Design the guard ring that surrounds one propeller of a 40 g quadcopter and carries its motor. Take the motor's axis and the top of the 1.2 mm carrier plate as datum, with 0 degrees towards the craft's middle. The plate offers 1.4 mm holes at 15.5 mm radius, at -60, 0 and 60 degrees. The motor's mounting face lies 4.3 mm below the datum, with three M1.4 threads on a 6.6 mm circle at 0, 120 and 240 degrees; its 10.5 mm bell starts 1.8 mm above that face. The 31 mm propeller's tips sweep 5.7 to 7.2 mm above the datum. The next ring's axis is 45.3 mm away, and a canopy edge passes 8.7 mm up. Thrust reaches 0.37 N; pressing the propeller on takes 20 N along the shaft. It hits walls and falls 1.5 m. 40,000 a year.

Repeated knocks ask for a material that bends and returns, so this is polypropylene, and 40,000 a year pay for an injection mould.

The wall is 0.7 mm thick and 8 mm high, which covers the blade tips. Its 32 mm throat flares to a 37.4 mm rim; the curve stiffens the edge and leaves about 1.1 mm round the tips.

Three struts of 2.2 x 1.3 mm step down to a seat 1.5 mm thick. Thrust hardly loads them, but an unsupported 20 N press would: 6.7 N x 11.2 mm / 2 over 0.62 mm³ is 60 MPa, twice the material's strength. The seat's 3.2 mm centre hole lets a pin back the shaft instead.

Three bosses, 2.4 mm high, take 1.2 mm thread-forming screws in 0.85 mm pilots, two diameters deep. They reach into the throat, about 3 mm below the blades. Above each boss the pilot opens into a groove that frees the screw's tip.

CAD program (FreeCAD, mm):

```python
"""Duct. A flared ring, with three cranked struts that drop to the motor's seat.
z = 0 is the underside of the struts' feet, 6.9 mm below the top of the carrier plate; +x points to the craft's middle."""

import math
import FreeCAD as App
import Part
from FreeCAD import Vector

DRAFT = 2
DUCT_Z, DUCT_TOP, DUCT_WALL = 6.9, 14.9, 0.7
THROAT_R, FLARE_Z, FLARE_R, RIM_R, RIM_Z = 16, 10.4, 16.15, 18.7, 14.4
SEAT_R, SEAT_Z, SEAT_T, SEAT_HOLE = 4.8, 1.1, 1.5, 3.2
STRUT_ANGLES = (0, 120, 240)
STRUT_W, STRUT_T, STRUT_EDGE, STRUT_BEND = 2.2, 1.3, 0.5, 2
STRUT_ANKLE, STRUT_KNEE, STRUT_Z = 7.9, 12.7, 7.8
ROOT_FROM, ROOT_W, ROOT_H = 14, 3.3, 1.8
FOOT_R, FOOT_L, FOOT_W = 7.8, 1.3, 1.3
BOSS_ANGLES = (-60, 0, 60)
BOSS_R, BOSS_D, BOSS_BLEND, GROOVE_D = 15.5, 2.8, 1.2, 1.3
BOSS_H = 2.4
BOSS_PILOT = 0.85  # 0.7 of the screw's diameter, as PP wants, and without draft
EJECTORS, EJECTOR_R, EJECTOR_D, EJECTOR_SINK = 8, 17.2, 1.8, 0.15
MOTOR_Z = SEAT_Z + SEAT_T
MOTOR_PCD = 6.6
MOTOR_CLEAR = 1.6
ORIGIN, UP = Vector(0, 0, 0), Vector(0, 0, 1)
ACROSS_X = App.Rotation(Vector(1, 1, 1), 120)  # lays an XY profile on the YZ plane


def polar_copies(shape, angles):
    return [shape.rotated(ORIGIN, UP, a) for a in angles]


def tangent_arc(start, end, tangent):
    chord = end - start
    middle = tangent * (1 / tangent.Length) + chord * (1 / chord.Length)
    return Part.Arc(start, start + middle * (chord.dot(chord) / 2 / middle.dot(chord)), end).toShape()


def rounded_rectangle(w, h, r, position, rotation=App.Rotation()):
    x, y, k = w / 2, h / 2, r * (1 - math.sqrt(0.5))
    wire = Part.Wire([
        Part.LineSegment(Vector(r - x, -y, 0), Vector(x - r, -y, 0)).toShape(),
        Part.Arc(Vector(x - r, -y, 0), Vector(x - k, k - y, 0), Vector(x, r - y, 0)).toShape(),
        Part.LineSegment(Vector(x, r - y, 0), Vector(x, y - r, 0)).toShape(),
        Part.Arc(Vector(x, y - r, 0), Vector(x - k, y - k, 0), Vector(x - r, y, 0)).toShape(),
        Part.LineSegment(Vector(x - r, y, 0), Vector(r - x, y, 0)).toShape(),
        Part.Arc(Vector(r - x, y, 0), Vector(k - x, y - k, 0), Vector(-x, y - r, 0)).toShape(),
        Part.LineSegment(Vector(-x, y - r, 0), Vector(-x, r - y, 0)).toShape(),
        Part.Arc(Vector(-x, r - y, 0), Vector(k - x, k - y, 0), Vector(r - x, -y, 0)).toShape(),
    ])
    wire.Placement = App.Placement(position, rotation)
    return wire


# Strut
start = Vector(SEAT_R - 0.6, 0, MOTOR_Z - STRUT_T / 2)
ankle = Vector(STRUT_ANKLE, 0, MOTOR_Z - STRUT_T / 2)
knee = Vector(STRUT_KNEE, 0, STRUT_Z)
end = Vector(THROAT_R + 0.2, 0, STRUT_Z)
level = Vector(1, 0, 0)
slope = (knee - ankle).normalize()
setback = STRUT_BEND * math.tan(level.getAngle(slope) / 2)
bends = [ankle - level * setback, ankle + slope * setback, knee - slope * setback, knee + level * setback]
path = Part.Wire([
    Part.LineSegment(start, bends[0]).toShape(),
    tangent_arc(bends[0], bends[1], level),
    Part.LineSegment(bends[1], bends[2]).toShape(),
    tangent_arc(bends[2], bends[3], slope),
    Part.LineSegment(bends[3], end).toShape(),
])
strut = path.makePipeShell([rounded_rectangle(STRUT_W, STRUT_T, STRUT_EDGE, start, ACROSS_X)], True, False)
foot_h = MOTOR_Z - 0.3 * STRUT_T
grow = foot_h * math.tan(math.radians(DRAFT))
foot = Part.makeLoft([
    rounded_rectangle(FOOT_L, FOOT_W, 0.4, Vector(FOOT_R, 0, 0)),
    rounded_rectangle(FOOT_L + 2 * grow, FOOT_W + 2 * grow, 0.4 + grow, Vector(FOOT_R, 0, foot_h)),
], True, True)
strut = strut.fuse(foot).removeSplitter()

# Root
root = Part.makeLoft([
    rounded_rectangle(w, h, STRUT_EDGE - 0.1, Vector(x, 0, STRUT_Z), ACROSS_X)
    for x, w, h in ((ROOT_FROM, STRUT_W - 0.2, STRUT_T - 0.2), (THROAT_R + 0.3, ROOT_W, ROOT_H - 0.1))
], True, True)

# Wall
lean = Vector(FLARE_R - THROAT_R, 0, FLARE_Z - DUCT_Z)
inner, outer = Vector(FLARE_R, 0, FLARE_Z), Vector(FLARE_R + DUCT_WALL, 0, FLARE_Z)
rim, lip = Vector(RIM_R, 0, RIM_Z), Vector(RIM_R - 0.55, 0, DUCT_TOP)
profile = Part.Wire([
    *Part.makePolygon([inner, Vector(THROAT_R, 0, DUCT_Z), Vector(THROAT_R + DUCT_WALL, 0, DUCT_Z), outer]).Edges,
    tangent_arc(outer, rim, lean),
    *Part.makePolygon([rim, Vector(RIM_R - 0.2, 0, DUCT_TOP), lip]).Edges,
    tangent_arc(inner, lip, lean),
])
wall = Part.Face(profile).revolve(ORIGIN, UP, 360)

# Ejector
ejector = Part.makeCylinder(EJECTOR_D / 2, DUCT_TOP - FLARE_Z, Vector(EJECTOR_R, 0, FLARE_Z))
ejector = ejector.cut(wall.translated(Vector(0, 0, -EJECTOR_SINK)))
ejector = max(ejector.Solids, key=lambda s: s.CenterOfMass.z)

# Boss, blended into the throat
boss_centre = Vector(BOSS_R, 0, 0)
blend_r, blend_d = FLARE_R - BOSS_BLEND, BOSS_D / 2 + BOSS_BLEND
blend_x = (blend_r**2 + BOSS_R**2 - blend_d**2) / (2 * BOSS_R)
blend_centre = Vector(blend_x, math.sqrt(blend_r**2 - blend_x**2), 0)
at_wall = blend_centre * (FLARE_R / blend_r)
at_boss = blend_centre + (boss_centre - blend_centre) * (BOSS_BLEND / blend_d)
blend = tangent_arc(at_wall, at_boss, Vector(blend_centre.y, -blend_centre.x, 0))
outline = Part.Wire([
    blend,
    Part.Arc(at_boss, Vector(BOSS_R - BOSS_D / 2, 0, 0), Vector(at_boss.x, -at_boss.y, 0)).toShape(),
    blend.mirror(ORIGIN, Vector(0, 1, 0)),
    Part.Arc(Vector(at_wall.x, -at_wall.y, 0), Vector(FLARE_R, 0, 0), at_wall).toShape(),
])
boss = Part.Face(outline).extrude(Vector(0, 0, BOSS_H)).translated(Vector(0, 0, DUCT_Z))

# Duct
duct = wall.cut(polar_copies(ejector, [(i + 0.5) * 360 / EJECTORS for i in range(EJECTORS)]))
seat = Part.makeCylinder(SEAT_R, SEAT_T, Vector(0, 0, SEAT_Z))
duct = duct.fuse([
    seat,
    *polar_copies(strut, STRUT_ANGLES),
    *polar_copies(root, STRUT_ANGLES[1:]),
    *polar_copies(boss, BOSS_ANGLES),
]).removeSplitter()

# Each pilot has a lead-in; over the boss it opens out for the screw's tip, and runs on up the flared wall as a slim groove
foot_of_boss = Vector(BOSS_R, 0, DUCT_Z)
pilot = Part.makeCylinder(BOSS_PILOT / 2, BOSS_H, foot_of_boss)
lead_in = Part.makeCone(GROOVE_D / 2, BOSS_PILOT / 2, 0.2, foot_of_boss)
groove = Part.makeCone(GROOVE_D / 2, GROOVE_D / 2 + 0.06, DUCT_TOP - DUCT_Z - BOSS_H, Vector(BOSS_R, 0, DUCT_Z + BOSS_H))
for tool in (pilot, lead_in, groove):
    duct = duct.cut(polar_copies(tool, BOSS_ANGLES))

seat_hole = Part.makeCylinder(SEAT_HOLE / 2, SEAT_T, Vector(0, 0, SEAT_Z))
motor_hole = Part.makeCylinder(MOTOR_CLEAR / 2, SEAT_T, Vector(MOTOR_PCD / 2, 0, SEAT_Z))
duct = duct.cut([seat_hole, *polar_copies(motor_hole, STRUT_ANGLES)])

result = duct.removeSplitter()
Part.show(result)
```
